At the tail of a research rover a hand screw holds the deck's end down between two ordinary screws. Users may also clamp a thin accessory tab under it.

- Deck: 2 thick, with a 4.5 hole.
- Below the deck: an M4 brass thread, 6 long, flush with the deck's underside, in a hole 7 deep.
- The nearest instrument hole is 16 away and takes an M5 screw with a head of 9.5.
- The two ordinary screws are 27 to either side.
- It must turn by finger and thumb, without sharp edges.
- Outdoors, in dust and rain.

Finger room and the M5 screw beside it set the head: 13 across and 14 high. This leaves 4.7 to the neighbouring screw head, and the height gives the fingers room to take hold. But wet or muddy fingers slip on a smooth head, however high it is, so the straight flank has a straight knurl of 0.8 pitch, 0.3 deep. It runs out through the shoulder's broken edge and ends 0.5 below the rounded top. Its crests are turned back to 13 across, which leaves them 0.2 wide and blunt.

Head and stud are turned in one piece from 6061 bar and anodised, so nothing can work loose between them. The top edge is rounded at R5 for the hand, and the shoulder's edge is broken by 0.5.

The M4 stud is 7.5 long. Through the deck it reaches 5.5 into the 6 long thread and stays 1.5 off the hole's bottom; a 1 thick tab still leaves 4.5. Under the shoulder the stud is relieved to 3 over a length of 1.5, where the threading tool runs out. This relief lies within the deck's thickness and costs no engagement.

The part in CadQuery (millimetres):

```python
"""Knob. A thumb screw in the rear deck; its shoulder lies on z = 0."""

import cadquery as cq

EDGE = 0.5  # lead-in chamfers
STUD_RELIEF = 1.5
KNOB_D = 13
KNOB_H = 14
KNOB_DOME = 5
KNOB_STUD, KNOB_RELIEF = 7.5, 3
KNURLS, KNURL_DEPTH = 51, 0.3  # straight knurl, 0.8 pitch

knob = (
    cq.Workplane("XZ")
    .moveTo(0, -KNOB_STUD)
    .lineTo(1.5, -KNOB_STUD)
    .lineTo(2, EDGE - KNOB_STUD)
    .lineTo(2, -STUD_RELIEF)
    .lineTo(KNOB_RELIEF / 2, -STUD_RELIEF)
    .lineTo(KNOB_RELIEF / 2, 0)
    .lineTo(KNOB_D / 2 - EDGE, 0)
    .lineTo(KNOB_D / 2, EDGE)
    .lineTo(KNOB_D / 2, KNOB_H - KNOB_DOME)
    .tangentArcPoint((-KNOB_DOME, KNOB_DOME))
    .lineTo(0, KNOB_H)
    .close()
    .revolve(360, (0, 0, 0), (0, 1, 0))
)

# 90 degree grooves; the crests between them stay blunt
grooves = (
    cq.Workplane("XY")
    .polarArray(KNOB_D / 2, 180 / KNURLS, 360, KNURLS)
    .polygon(4, 2 * KNURL_DEPTH)
    .extrude(KNOB_H - KNOB_DOME - EDGE)
)

result = knob.cut(grooves)
```
